A bundle of cables and hoses to a moving saw is led sideways by two rollers, one on each hand. This part holds one roller's axle from the wall beside it, and the same piece serves both hands.

Positions are from the roller's axis:

- The axle is a shoulder screw with an M8 thread 13 mm long. The roller is 80 mm long and stands wholly ahead of the part.
- The supporting wall's face is 27 mm to the side. On one hand the wall runs from 1 to 56 mm above the axis; on the other it begins about 25 mm above it and runs higher.
- A 60 mm tube turns below, with its axis 44 mm lower and 35 mm behind the roller's rear end.
- Load: 50 N across the roller at mid-length.

Two a year, for dusty rooms.

The load is small: 50 N x 40 mm is 2 N·m. Thread and access to the wall decide the shape.

I cut it from 9.53 mm stainless plate. The screw's thread is relieved for about 3 mm under the shoulder, so about 6.5 mm of it engages, 0.8 of a diameter. Those five turns are ample: 2 N·m on the shoulder's 5 mm radius pulls the thread with 400 N. The next thinner plate, 6.35 mm, would leave only about 3.3 mm, 0.4 of a diameter.

One wall begins about 25 mm above the axis and the other ends at 56 mm, so the straight edge for the weld runs up to 56 mm. That leaves about 30 mm of weld on the shorter overlap. From there the outline tapers down to the 28 mm wide end round the axle.

The lower edge lies 14 mm below the axis, which leaves 9 mm to the turning tube. The part is flat and is turned over for the other hand, so two pieces from one laser program do the job. The thread is tapped before welding.

The model, in OpenSCAD:

```openscad
// Side tab. The roller's axle is at its origin, and the edge that is welded on lies toward -X.

$fn = 96;
eps = 0.01;

PLATE = 9.53;
SIDE_AXLE = [10, 70, 8, 13];
SIDE_TAB = [27, 56, 14];

function unit(v) = v / norm(v);

// The points of a rounded corner at p, on the way from a to b, counterclockwise.
function corner(a, p, b, radius) =
    let (
        u = unit(a - p),
        v = unit(b - p),
        centre = p + (u + v) * radius / abs(cross(u, v)),
        start = atan2(u[0], -u[1]),
        turn = 180 - acos(u * v),
        steps = ceil($fn / 4)
    )
    radius == 0
        ? [p]
        : [for (i = [0:steps])
            let (angle = start + turn * i / steps)
            centre + radius * [cos(angle), sin(angle)]];

// A closed outline, with one radius for each corner.
module outline(points, radii) {
    n = len(points);
    polygon([
        for (i = [0:n - 1])
            each corner(points[(i + n - 1) % n], points[i], points[(i + 1) % n], radii[i])
    ]);
}

// Holes through a flat piece that lies about z = 0.
module pierce(diameter, points, thickness) {
    for (point = points)
        translate(point)
            cylinder(d = diameter, h = thickness + 2 * eps, center = true);
}

reach = SIDE_TAB[0];
height = SIDE_TAB[1];
radius = SIDE_TAB[2];

difference() {
    linear_extrude(height = PLATE, center = true)
        outline(
            [[-reach, -radius], [radius, -radius], [radius, radius], [10 - reach, height], [-reach, height]],
            [3, radius - 2, radius - 2, 3, 0]
        );
    pierce(SIDE_AXLE[2], [[0, 0]], PLATE);
}
```
